Frame of a small strain wave reducer. Heights run from its input face; screw patterns stand at 45 degrees.

- Host frame: 29 H7 bore over heights 22 to 24.5; four M3 on a 35.5 circle.
- Motor bracket at 0: four M3 on a 34 circle.
- Input cover: 26.796 flange seated at 2.7; 20.4 spigot with O-ring to 5.1; four M1.6 on a 23.4 circle.
- Flexing cup, inserted from the input: 60 teeth, module 0.3, 20 degrees, at 5.4 to 8.4. Tip radius 9.78 round, 10.06 sprung. It needs 62 fixed teeth.
- Output bearing: 34 crossed rollers, 2 x 1.9, on a 22 circle at 18.5. Its 21.6 inner ring enters from the output; underside at 16.7.
- Lip seal: 20 x 26 x 3, top at 24.4.
- Loads: 3.3 N m torque, 630 N thrust, 3.5 N m tilt.
- Room: 33 mm square. Indoors.
- 1,500 a year.

Teeth and outer raceway both belong to this part, so I cut them in one piece of 100Cr6 and lose no accuracy to fits. It is turned from tempered bar and the teeth are broached. The raceway is then induction hardened and ground.

The tooth tips stand at 9.80 mm radius, 0.02 mm clear of the round cup. Their roots at 10.10 mm leave 0.04 mm over the sprung tips. Bores of 20.5 mm on both sides clear the roots, so the broach passes through. The teeth are 3.6 mm long and cover the cup's 3 mm.

A V groove at height 18.5 takes the rollers. It lies inside the 5 mm output-side flange, where at least 2.5 mm of steel backs it. A ledge at 16.4 holds the inner ring while rollers are laid, then clears it by 0.3 mm.

Two 30 mm square flanges carry the M3 threads. The 28 mm barrel between them saves mass and still leaves 3.9 mm behind the teeth, except at the four M1.6 holes. These run up to height 7.1, beside the teeth, and leave 0.8 mm to the tooth roots and 1.5 mm outside. That is enough over a span of only 1.6 mm: at 3.3 N m some ten teeth share 3300 / 9.9 = 330 N, so the two beside a hole take 66 N. Even if all of it pressed straight outward on a strip just 0.9 mm wide, the thread's length beside the teeth, it would bend the wall with (66 x 1.6 / 8) / (0.9 x 0.8² / 6) = 140 MPa, and the tempered steel yields above 600 MPa.

The model, in CadQuery:

```python
"""Housing."""

import math
import cadquery as cq

SQUARE, CORNER_D, EDGE = 30, 40.5, 0.2  # both flanges; their corners are turned
FOOT_T, BARREL_L, HEAD_T = 3, 14, 5
BARREL_D, BARREL_FILLET = 28, 0.4
PILOT_D, PILOT_H, PILOT_FILLET = 29, 2.5, 0.2  # h7, centres the unit in the host's frame
HEAD_H = FOOT_T + BARREL_L
HEAD_TOP = HEAD_H + HEAD_T
HOUSING_L = HEAD_TOP + PILOT_H
MOUNT_THREAD, MOUNT_SINK, HEAD_PCD, FOOT_PCD = 3, 3.4, 35.5, 34  # 4 x M3 for the host's frame, 4 x M3 for a motor bracket
FOUR = range(45, 360, 90)  # angles of hole patterns
LEAD = 0.3  # lead-in of bores and spigots
FLANGE_PROUD = 0.5
POINT_ANGLE = 140
SEAL_D, SEAL_LEAD, SEAL_SUNK = 26, 0.4, 0.1
SEAL_W = 3
SEAL_H = HOUSING_L - SEAL_SUNK - SEAL_W
ROLLER_D = 2
ROLLER_PCD = 22
ROLLER_PRELOAD = 0.002
FLANGE_T = 6.5
RACE_RING_T = 1.8
RACE_GAP, RACE_RELIEF = 0.4, 0.6  # between the rings, on the radius; width of the relief at the V's root
RACE_H = HOUSING_L + FLANGE_PROUD - FLANGE_T
RACE_BORE = ROLLER_PCD + RACE_GAP
V_DEPTH = (ROLLER_D - ROLLER_PRELOAD) / math.sqrt(2)
V_OUTER = ROLLER_PCD / 2 + V_DEPTH
V_RISE = V_DEPTH - RACE_GAP / 2
RATIO, PRESSURE_ANGLE = 30, 20
MODULE, SHIFT = 0.3, 2.6
WAVE = 0.28  # how far the cup's rim springs out, and in; the cup flares from its diaphragm, so the teeth's inner end springs 0.2
SPLINE_THINNING, SPLINE_TIP_RELIEF = 0.19, 0.025  # the spline's spaces close on the crowned teeth; its tips are eased so that the cup's teeth enter clear of them under load
PASSING, TIP_CLEARANCE = 0.02, 0.04  # between the tips while the cup is round, and over the cup's tips at the rim in full mesh
CUP_TEETH = 2 * RATIO
SPLINE_TEETH = CUP_TEETH + 2
CUP_TIP_R = MODULE * (CUP_TEETH / 2 + SHIFT)  # low teeth, with no addendum
SPLINE_TIP_R, SPLINE_ROOT_R = CUP_TIP_R + PASSING, CUP_TIP_R + WAVE + TIP_CLEARANCE
CUP_L = 11.3
SPLINE_L, NECK_D = 3.6, 20.5
SPLINE_H = RACE_H - RACE_RING_T - CUP_L
SPLINE_TOP = SPLINE_H + SPLINE_L
NECK_TOP = RACE_H - RACE_RING_T - 0.3  # a ledge, which carries the race ring while the rollers are laid
MOUTH_D, MOUTH_L, ORING_LEAD_L = 26.8, 2.7, 0.45  # H5, ground true to the teeth, centres the cover
COVER_PCD = 23.4
COVER_SCREW = 1.6
COVER_THREAD_L = 3.6
PITCH = {1.6: 0.35, 2: 0.4, 2.5: 0.45, 3: 0.5}  # metric coarse threads
OVERCUT = 0.03  # tooth spaces run out past the tips


def on_circle(pcd, angles):
    return [(pcd / 2 * math.cos(math.radians(a)), pcd / 2 * math.sin(math.radians(a))) for a in angles]


def from_above(z):
    return cq.Workplane("XY", origin=(0, 0, z))


def from_below(z):
    return cq.Workplane(cq.Plane(origin=(0, 0, z), xDir=(1, 0, 0), normal=(0, 0, -1)))


def turned(*points):
    """A turned piece, from the (radius, height) points of its half section."""
    return cq.Workplane("XZ").polyline(points).close().revolve(360, (0, 0, 0), (0, 1, 0))


def rim(part, d, *heights):
    """The round edges of diameter d at the given heights."""
    return part.edges("%CIRCLE").filter(
        lambda e: abs(e.radius() - d / 2) < 1e-4 and any(abs(e.Center().z - z) < 1e-4 for z in heights)
    )


def point_length(d):
    return d / 2 / math.tan(math.radians(POINT_ANGLE / 2))


def drilled_depth(thread, length):
    """A tap drill goes 1.5 pitches past the thread."""
    return length + 1.5 * PITCH[thread] + 0.05


def blind_hole(d, length, drill_d, drill_length):
    """A tapped or reamed hole down from z = 0, with the drilled hole and its point below."""
    r, drill_r = d / 2, drill_d / 2
    return turned((0, 0), (r, 0), (r, -length), (drill_r, -length), (drill_r, -drill_length), (0, -drill_length - point_length(drill_d)))


def tapped_hole(thread, length):
    return blind_hole(thread, length, thread - PITCH[thread], drilled_depth(thread, length))


def flank(teeth, shift, thinning, inner_r, outer_r):
    """Three points up one involute flank, as (radius, angle from the middle of the cup's tooth or the spline's space)."""
    alpha = math.radians(PRESSURE_ANGLE)
    base_r, at_pitch = MODULE * teeth / 2 * math.cos(alpha), (math.pi / 2 + 2 * shift * math.tan(alpha) - thinning / MODULE) / teeth
    radii = (inner_r, (inner_r + outer_r) / 2, outer_r)
    return [(r, at_pitch + math.tan(alpha) - alpha - math.tan(math.acos(base_r / r)) + math.acos(base_r / r)) for r in radii]


def spline_flank():
    (tip_r, tip_angle), *rest = flank(SPLINE_TEETH, SHIFT, SPLINE_THINNING, SPLINE_TIP_R - OVERCUT, SPLINE_ROOT_R)
    return [(tip_r, tip_angle + SPLINE_TIP_RELIEF / tip_r), *rest]


def tooth_space(side, length):
    """The space between two teeth, about +x, from three (radius, angle) points of one of its sides."""
    left, right = ([(r * math.cos(a), way * r * math.sin(a)) for r, a in side] for way in (1, -1))
    return (
        cq.Workplane("XY")
        .moveTo(*left[0])
        .threePointArc(left[1], left[2])
        .lineTo(*right[2])
        .threePointArc(right[1], right[0])
        .close()
        .extrude(length)
    )


def flange(z, thickness):
    """A square flange with turned corners."""
    disc = from_above(z).circle(CORNER_D / 2).extrude(thickness)
    return from_above(z).rect(SQUARE, SQUARE).extrude(thickness).intersect(disc)


foot = flange(0, FOOT_T).faces("|Z").edges().chamfer(EDGE)
head = flange(HEAD_H, HEAD_T).faces(">Z").edges().chamfer(EDGE)
barrel = from_above(FOOT_T).circle(BARREL_D / 2).extrude(BARREL_L)
pilot = from_above(HEAD_TOP).circle(PILOT_D / 2).extrude(PILOT_H)

housing = foot.union(barrel).union(head).union(pilot)
housing = rim(housing, BARREL_D, FOOT_T, HEAD_H).fillet(BARREL_FILLET)
housing = rim(housing, PILOT_D, HEAD_TOP).fillet(PILOT_FILLET)
housing = rim(housing, PILOT_D, HOUSING_L).chamfer(EDGE)

# Bores from the input side: mouth, O-ring seat, spline, neck, outer raceway with its relief, seal seat
relief, neck_r = RACE_RELIEF / 2, NECK_D / 2
bores = turned(
    (0, 0), (MOUTH_D / 2 + LEAD, 0), (MOUTH_D / 2, LEAD), (MOUTH_D / 2, MOUTH_L), (neck_r + EDGE, MOUTH_L), (neck_r, MOUTH_L + ORING_LEAD_L),
    (neck_r, SPLINE_H), (SPLINE_TIP_R + EDGE, SPLINE_H), (SPLINE_TIP_R, SPLINE_H + EDGE), (SPLINE_TIP_R, SPLINE_TOP), (neck_r, SPLINE_TOP),
    (neck_r, NECK_TOP), (RACE_BORE / 2, NECK_TOP),
    (RACE_BORE / 2, RACE_H - V_RISE), (V_OUTER - relief, RACE_H - relief), (V_OUTER, RACE_H - relief),
    (V_OUTER, RACE_H + relief), (V_OUTER - relief, RACE_H + relief), (RACE_BORE / 2, RACE_H + V_RISE), (RACE_BORE / 2, SEAL_H),
    (SEAL_D / 2, SEAL_H), (SEAL_D / 2, HOUSING_L - SEAL_LEAD), (SEAL_D / 2 + SEAL_LEAD, HOUSING_L), (0, HOUSING_L),
)
cover_hole = tapped_hole(COVER_SCREW, COVER_THREAD_L).val()
space = tooth_space(spline_flank(), SPLINE_L).val()

housing = (
    housing.cut(bores)
    .copyWorkplane(from_above(HEAD_TOP))
    .pushPoints(on_circle(HEAD_PCD, FOUR))
    .cskHole(MOUNT_THREAD, MOUNT_SINK, 90, depth=HEAD_T)
    .copyWorkplane(from_below(0))
    .pushPoints(on_circle(FOOT_PCD, FOUR))
    .cskHole(MOUNT_THREAD, MOUNT_SINK, 90, depth=FOOT_T)
    .copyWorkplane(from_below(MOUTH_L))
    .pushPoints(on_circle(COVER_PCD, FOUR))
    .cutEach(lambda loc: cover_hole.moved(loc), True)
    .copyWorkplane(from_above(SPLINE_H))
    .polarArray(0, 180 / SPLINE_TEETH, 360, SPLINE_TEETH)
    .cutEach(lambda loc: space.moved(loc), True)
)

result = housing
```
